- Joins a servo motor to a reducer in line, and lets a fitter reach the clamp between their shafts.
- Datum: the reducer's rear face.
- Reducer: 115 mm body, 80 mm spigot 4 mm high, four M6 threads on a 95 mm circle. Its input hub is 52 mm across and reaches 38 mm out.
- The hub's clamp screw lies 30 mm out and 17.5 mm off the axis, and is turned from the side.
- Motor: 130 mm square with corners cut to 165 mm, pilot 110 mm and 5 mm high, four M8 screws on a 145 mm circle through a 12 mm flange.
- The motor weighs about 8 kg, overhangs, and reacts 15 N m.
- The joint at the motor and the side opening must keep splashes out.
- 300 a year.

The shafts must share an axis, so both pilots count most: an 80.02 mm bore for the reducer's spigot and a 110.02 mm recess for the motor. Both are cut from the motor's side in one setting, in a 6061 block.

Length follows from the hub. It reaches 38 mm and the motor's pilot comes back 5 mm, so 45 mm leaves 2 mm between them.

Four M6 screws are sunk into the recess's floor and pull the adapter onto the reducer before the motor goes on. The motor's M8 screws thread into the square part, which is 26 mm thick. In front of it the body is a 115 mm round, like the reducer.

A 10.3 mm way through one flat leads to the clamp screw, 30 mm out and 17.5 mm off the axis. Its mouth is tapped M12 for a plug. An O-ring groove round the recess seals the motor's face. The overhang is only about 8 kg x 9.81 x 0.145 m = 11 N m, so the walls follow from the screws and not from strength.

The model, in FreeCAD:

```python
"""Shoulder adapter."""

import math
import FreeCAD as App
import Part
from FreeCAD import Vector

LEAD_IN = 0.5
H7 = 0.02  # a seat over its nominal size
PITCH = {3: 0.5, 4: 0.7, 5: 0.8, 6: 1, 8: 1.25, 10: 1.5, 12: 1.75, 16: 2}
CLEAR = {4: 4.5, 5: 5.5, 6: 6.6, 10: 11}
COUNTERBORE = {4: (7.5, 4.5), 5: (9.5, 11), 6: (11, 7), 10: (18, 11)}  # across, deep


class Holes:
    """Like holes. Each place is a mouth, with z out of the metal; kind is drill, flat, tap or bore."""

    def __init__(self, places, d, depth, kind="drill"):
        self.places = places
        self.d = d
        self.depth = depth
        self.kind = kind


def facing(point, way):
    return App.Placement(Vector(*point), App.Rotation(Vector(0, 0, 1), Vector(*way)))


def up(z, spots):
    return [App.Placement(Vector(x, y, z), App.Rotation()) for x, y in spots]


def lifted(places, by):
    return [place * App.Placement(Vector(0, 0, by), App.Rotation()) for place in places]


def bolt_circle(d, count, start=0):
    turns = [math.radians(start + 360 * k / count) for k in range(count)]
    return [(d / 2 * math.cos(t), d / 2 * math.sin(t)) for t in turns]


def sunk(places, thread, through):
    """Counterbore and clearance hole of a cap screw."""
    across, deep = COUNTERBORE[thread]
    return Holes(places, across, deep, "flat"), Holes(lifted(places, -deep), CLEAR[thread], through - deep)


BIG_MOTOR = dict(side=130, corner=165, pilot=110, pilot_h=5, pcd=145, screw=8)
BIG_GEAR = dict(length=70, spigot=80, clamp=(17.5, 100, 7), back_pcd=95, back_screw=6)
BIG_ADAPTER = dict(length=45, waist=115, waist_l=19, plug=12, groove=(114, 2.7, 1.5))


def adapter_holes(adapter, gear, motor):
    length, plug = adapter["length"], adapter["plug"]
    floor = length - motor["pilot_h"] - 0.5
    across, along, _ = gear["clamp"]
    side = [facing((across, motor["side"] / 2, along - gear["length"]), (0, 1, 0))]
    return dict(
        recess=Holes(up(length, [(0, 0)]), motor["pilot"] + H7, length - floor, "bore"),
        bore=Holes(up(floor, [(0, 0)]), gear["spigot"] + H7, floor, "bore"),
        reducer=sunk(up(floor, bolt_circle(gear["back_pcd"], 4)), gear["back_screw"], floor),
        motor=Holes(up(length, bolt_circle(motor["pcd"], 4, 45)), motor["screw"], length - adapter["waist_l"], "tap"),
        key=Holes(side, plug, plug + 2, "tap"),
        way=Holes(side, round(plug - PITCH[plug] + 0.01, 1), motor["side"] / 2 - gear["spigot"] / 4),
    )


BIG_ADAPTER_HOLES = adapter_holes(BIG_ADAPTER, BIG_GEAR, BIG_MOTOR)


def sink(shape, *groups):
    """Cuts holes into the shape. Seats get a lead-in."""
    for holes in groups:
        r = holes.d / 2
        for place in holes.places:
            tool = Part.makeCylinder(r, holes.depth, Vector(0, 0, -holes.depth))
            shape = shape.cut(tool.transformed(place.toMatrix()))
            if holes.kind == "bore":
                tool = Part.makeCone(r, r + LEAD_IN, LEAD_IN, Vector(0, 0, -LEAD_IN))
                shape = shape.cut(tool.transformed(place.toMatrix()))
    return shape


def disc(d, z0, z1):
    return Part.makeCylinder(d / 2, z1 - z0, Vector(0, 0, z0))


def motor_flange(motor, z0, z1):
    side = motor["side"]
    square = Part.makeBox(side, side, z1 - z0, Vector(-side / 2, -side / 2, z0))
    return square.common(disc(motor["corner"], z0, z1))


adapter = BIG_ADAPTER
motor = BIG_MOTOR
holes = BIG_ADAPTER_HOLES

length = adapter["length"]
inside, wide, deep = adapter["groove"]
part = disc(adapter["waist"], 0, adapter["waist_l"])
part = part.fuse(motor_flange(motor, adapter["waist_l"], length)).removeSplitter()
groove = disc(inside + 2 * wide, length - deep, length).cut(disc(inside, length - deep, length))
part = part.cut(groove)
part = sink(part, holes["recess"], holes["bore"], *holes["reducer"], holes["motor"], holes["way"], holes["key"])

result = part
Part.show(result)
```
